- Closes the deck beneath the rollers at one end of a pallet vehicle, over the electrics.
- Datum: vehicle's centre, x toward that end, y across.
- It lies on level frame tubes, between plates ending at x 218, a welded wall at x 664, which may stand 3 mm out either way, and side ledges at y ±778.
- M5 threads: x 229 at y 0, ±400; x 300 and 600 at y ±665; x 634 at y -601, -164, 55, 492, 710; x 478 and 530 at y ±770.
- Sensor leads pass at x 608, y ±601, ±492, 55, in grommets for 10 mm holes; and at x 504, y -601, -273, 55, 382, in grommets whose 11 mm lips stand 2 mm out below another strip.
- M12 eye bolts screw in below at x 585, y ±710.
- Load: a technician's hand. Removable; 50 a year.

This is a lid resting on tubes, so a flat sheet is enough: 1.9 mm DC01, laser cut to 441 x 1554 mm. That leaves 1 mm to the plates and the side ledges, enough to lift it out without prying. The welded wall may stand 3 mm nearer, and a sheet with only 1 mm there would then foul it by 2 mm. So the edge at the wall is cut back 3 mm more, to x 660, and keeps 1 mm at the worst; the frame tube beneath still closes the gap.

Sixteen 5.5 mm holes match the threads. The four at y ±770 are shared with the strip that lies on top.

Five 10 mm holes hold grommets for the leads at x 608. The four at x 504 are opened to 20 mm, so that the lips of the other strip's grommets drop in and the strip lies flat. Two 16 mm holes let the eye bolts pass without removing the sheet.

The outline and the larger holes are broken 0.3 mm by hand, since technicians handle the sheet and cables touch it. Screw holes stay square. It is powder coated all over.

The part in CadQuery (millimetres):

```python
"""Front cover."""

import cadquery as cq

SKIN = 1.9
CLEAR = {3: 3.4, 4: 4.5, 5: 5.5, 6: 6.6, 8: 9, 10: 11}
EDGE_BREAK = 0.3  # sheets in reach of a hand that are too large to tumble are dressed with a flap disc before they are welded or coated
WIDTH = 1600
LEDGE = 22
ROCKER_Y = 665
LIFT_X = 585
LIFT_Y = 710
LIFT_THREAD = 12
LID_X = 218
SEAM = 1
COVER_Y = WIDTH / 2 - LEDGE - SEAM
COVER_SCREW_X, COVER_SCREW_YS, BEARER_SCREW_XS = 229, (-400, 0, 400), (300, 600)
COVER_HOLES = [(COVER_SCREW_X, y) for y in COVER_SCREW_YS] + [(x, s * ROCKER_Y) for x in BEARER_SCREW_XS for s in (-1, 1)]
STRIP_X = 504
STRIP_SCREW_DX = 26
STRIP_SCREW_Y = 770
STRIP_HOLES = [(i * STRIP_SCREW_DX, k * STRIP_SCREW_Y) for i in (-1, 1) for k in (-1, 1)]
GROMMET_HOLE = 10
ROLLERS = 15
ROLLER_PITCH = 109.25
ROLLER_YS = [(k - (ROLLERS - 1) / 2) * ROLLER_PITCH for k in range(ROLLERS)]
EYE_YS = [ROLLER_YS[k] + ROLLER_PITCH / 2 for k in (1, 4, 7, 10)]
WEB_X = 664
WALL_OUT = 3  # the welded wall may stand this much nearer
TAB_SCREW_X = 634
GUARD_HOLES = [(TAB_SCREW_X, ROLLER_YS[k] + ROLLER_PITCH / 2) for k in (1, 5, 7, 11, 13)]
BEAM_LEADS = [(608, ROLLER_YS[k] + ROLLER_PITCH / 2) for k in (1, 2, 7, 11, 12)]  # where their leads pass the deck cover

width = WEB_X - WALL_OUT - LID_X - 2 * SEAM

# the outline and the larger holes, with their edges broken
sheet = (
    cq.Workplane("XY")
    .center(LID_X + SEAM + width / 2, 0)
    .rect(width, 2 * COVER_Y)
    .extrude(SKIN)
    .edges("|Z")
    .fillet(2)
    .faces(">Z")
    .workplane(origin=(0, 0, SKIN))
    .pushPoints(BEAM_LEADS)
    .hole(GROMMET_HOLE)
    .pushPoints([(LIFT_X, -LIFT_Y), (LIFT_X, LIFT_Y)])
    .hole(LIFT_THREAD + 4)
    .pushPoints([(STRIP_X, y) for y in EYE_YS])
    .hole(2 * GROMMET_HOLE)
    .faces("|Z")
    .edges()
    .chamfer(EDGE_BREAK)
)

# the screw holes stay sharp
result = (
    sheet.faces(">Z")
    .workplane(origin=(0, 0, SKIN))
    .pushPoints(COVER_HOLES + GUARD_HOLES + [(STRIP_X + x, y) for x, y in STRIP_HOLES])
    .hole(CLEAR[5])
)
```
